- Carries a robot's battery. One person slides it in along the floor from the front, and it must end up hanging clear of the floor.
- Datum: floor, robot's centre; x right, y forward, z up.
- Battery: 96 × 272 × 84, 4.2 kg, front end at y 100, with M4 inserts there at x ±30, z 76. Its rear end goes 10 mm onto a level plug at z 130; the socket lies 68.5 above the battery's underside.
- Four fixed pins, 6 mm, reach in from both sides to x ±49.5, at (y 72, z 90) and (y −66, z 74).
- The way in is 109 wide and 102 high; turning castors leave x ±83.
- Wheel housings: front faces at y 100, M5 nuts at x ±71, z 76.
- The chassis opening, x ±55, stays open ahead of the battery to y 176 and needs closing at z 102.
- Volume: 300 a year.

The plug is level but the pack starts on the floor, so the drawer must rise first and then run straight. Each side has two slots 7 wide for the 6 mm pins: a wide mouth, a 35 degree ramp and a level ledge 12 long. The ramps lift the drawer 60 mm, which brings the socket level with the plug.

Loaded, it weighs about 51 N. With a friction of 0.25 the push ends at 51 × tan(35° + 14°) = 59 N. It starts near 90 N, because the grip is then 58 mm below the front pins: the push tips the drawer, and its rear slots press up on their pins with some 38 N. One person can give that. On the floor its sides are 99 high, 3 under the chassis.

It is 1.5 mm S235, laser cut with all slots, folded and powder coated. At 107 wide it has 1 mm of play each side. Two ears stop on the housings and take the lock screws; they end at x ±79, inside the castors. A tongue at z 100 closes the chassis opening, and its front edge turns down as a grip, with 25 mm for fingers when the drawer is on the floor.

The model, in build123d:

```python
"""Battery tray. A drawer: a floor, two sides with ramps, and a front with two ears, a tongue and a grip."""

import math
from build123d import *

CUT = Mode.SUBTRACT
CLEAR = {3: 3.4, 4: 4.5, 5: 5.5, 6: 6.6, 8: 9, 12: 13}  # clearance holes, ISO 273


def pair(x, *ys):
    """Places on the right and on the left."""
    return [(i * x, y) for y in ys for i in (1, -1)]


CHASSIS_Z = 102
AXLE_Y = 8
HOUSING_HALF = 92
TRAY_T = 1.5
TRAY_Z = 60
TRAY_HALF = 53.5
TRAY_FRONT = AXLE_Y + HOUSING_HALF
TRAY_PINS = [(72, 90), (-66, 74)]
TRAY_PIN_D = 6
RAMP_ANGLE, RAMP_SLOT, RAMP_MOUTH, LEDGE, LEDGE_SPARE = 35, 7, 7, 12, 2
FINGER_LEAD, FINGER_TOP, FINGER_W = 3, 9, 50  # the ramps run on past the pins' height on the floor
LOCK_Z, LOCK_X, EAR_END, EAR_H, PACK_SCREW_X = 76, 71, 79, 20, 30  # the ears pass the castors however these are turned
TONGUE_Z, GRIP_Y, GRIP_Z = CHASSIS_Z - 2, 190, TRAY_Z + 25  # the tongue closes the bay; with the drawer on the floor, fingers have 25 under its grip
BAY_W = 110
LOCK_SCREWS = pair(LOCK_X, LOCK_Z)
PACK_SCREWS = pair(PACK_SCREW_X, LOCK_Z)


def block(x, y, z, mode=Mode.ADD):
    """A box; each size is (from, to), or half a width about zero."""
    spans = [s if isinstance(s, tuple) else (-s, s) for s in (x, y, z)]
    with Locations(tuple((a + b) / 2 for a, b in spans)):
        Box(*(abs(b - a) for a, b in spans), mode=mode)


def fold(line, t, along, span, radii=None):
    """Folded sheet: one face follows the line and the metal lies to its left. The inside radius is the thickness, unless radii gives another for a corner."""
    face = [Vector(p) for p in line]
    ways = [(b - a).normalized() for a, b in zip(face, face[1:])]
    lefts = [Vector(-w.Y, w.X) for w in ways]
    back = [p + (a + b) * (t / (1 + a.dot(b))) for p, a, b in zip(face, [lefts[0], *lefts], [*lefts, lefts[-1]])]
    lo, hi = span if isinstance(span, tuple) else (-span, span)
    plane = {"x": Plane.YZ.offset(lo), "y": Plane.XZ.offset(-hi), "z": Plane.XY.offset(lo)}[along]
    with BuildSketch(plane) as section:
        Polygon(*[(p.X, p.Y) for p in face + back[::-1]], align=None)
        for k in range(1, len(face) - 1):
            r = (radii or {}).get(k, t)
            inside, outside = (back[k], face[k]) if ways[k - 1].cross(ways[k]).Z > 0 else (face[k], back[k])
            fillet(section.vertices().sort_by_distance(inside)[0], r)
            fillet(section.vertices().sort_by_distance(outside)[0], r + t)
    extrude(section.sketch, amount=hi - lo, dir=plane.z_dir)


def on_ramp(pin, rise):
    """Where a pin lies in the drawer's side once the drawer is off its ledges and has sunk so far."""
    return Vector(pin[0] - LEDGE - rise / math.tan(math.radians(RAMP_ANGLE)), pin[1] + rise)


def tray_side():
    """Each of its two slots is a ledge, a ramp and a wide mouth."""
    front_tip, rear_tip = [(on_ramp(pin, TRAY_Z + FINGER_LEAD).X, pin[1] + TRAY_Z + FINGER_TOP) for pin in TRAY_PINS]
    foot, end = TRAY_Z + 2 * TRAY_T, TRAY_FRONT - 2 * TRAY_T
    with BuildSketch() as side:
        Polygon((rear_tip[0], foot), (end, foot), (end, TONGUE_Z), (front_tip[0] + FINGER_W, front_tip[1]), front_tip, (front_tip[0], rear_tip[1]), rear_tip, align=None)
        fillet([side.vertices().sort_by_distance(tip)[0] for tip in (front_tip, rear_tip)], 1)
        for y, z in TRAY_PINS:
            seat = (y, z - (RAMP_SLOT - TRAY_PIN_D) / 2)  # the ledge lies on the pin
            knee, mouth, beyond = on_ramp(seat, 0), on_ramp((y, z), TRAY_Z - RAMP_MOUTH), on_ramp(seat, TRAY_Z + FINGER_TOP)
            for far in (Vector(y + LEDGE_SPARE, seat[1]), beyond):
                SlotCenterPoint((knee + far) / 2, far, RAMP_SLOT, mode=CUT)
            Polygon(mouth, beyond, (beyond.X, mouth.Y), align=None, mode=CUT)
    return side.sketch


side, wall, under = tray_side(), TRAY_FRONT + TRAY_T, TONGUE_Z - TRAY_T
rear, end, rise = side.bounding_box().min.X, side.bounding_box().max.X, TRAY_Z + 3 * TRAY_T
with BuildPart() as tray:
    fold([(-TRAY_HALF, rise), (-TRAY_HALF, TRAY_Z), (TRAY_HALF, TRAY_Z), (TRAY_HALF, rise)], TRAY_T, "y", (rear, end))
    for x in (-TRAY_HALF, TRAY_HALF - TRAY_T):
        extrude(Plane.YZ.offset(x) * side, amount=TRAY_T, dir=(1, 0, 0))
    fold([(rear, TRAY_Z), (wall, TRAY_Z), (wall, under), (GRIP_Y - TRAY_T, under), (GRIP_Y - TRAY_T, GRIP_Z)], TRAY_T, "x", TRAY_HALF - 3 * TRAY_T)
    block(BAY_W / 2, (wall + 3 * TRAY_T, GRIP_Y - 4 * TRAY_T), (under, TONGUE_Z))
    with BuildSketch(Plane.XZ.offset(-wall)), Locations((0, LOCK_Z)):
        RectangleRounded(2 * EAR_END, EAR_H, 4)
    extrude(amount=TRAY_T)
    with BuildSketch(Plane.XZ.offset(-wall)):
        for d, at in ((CLEAR[6], LOCK_SCREWS), (CLEAR[4], PACK_SCREWS)):  # the lock screws, M5, have 0.8 each way; the drawer has 1, so it may need a nudge
            with Locations(*at):
                Circle(d / 2)
    extrude(amount=TRAY_T, mode=CUT)

result = tray.part
```
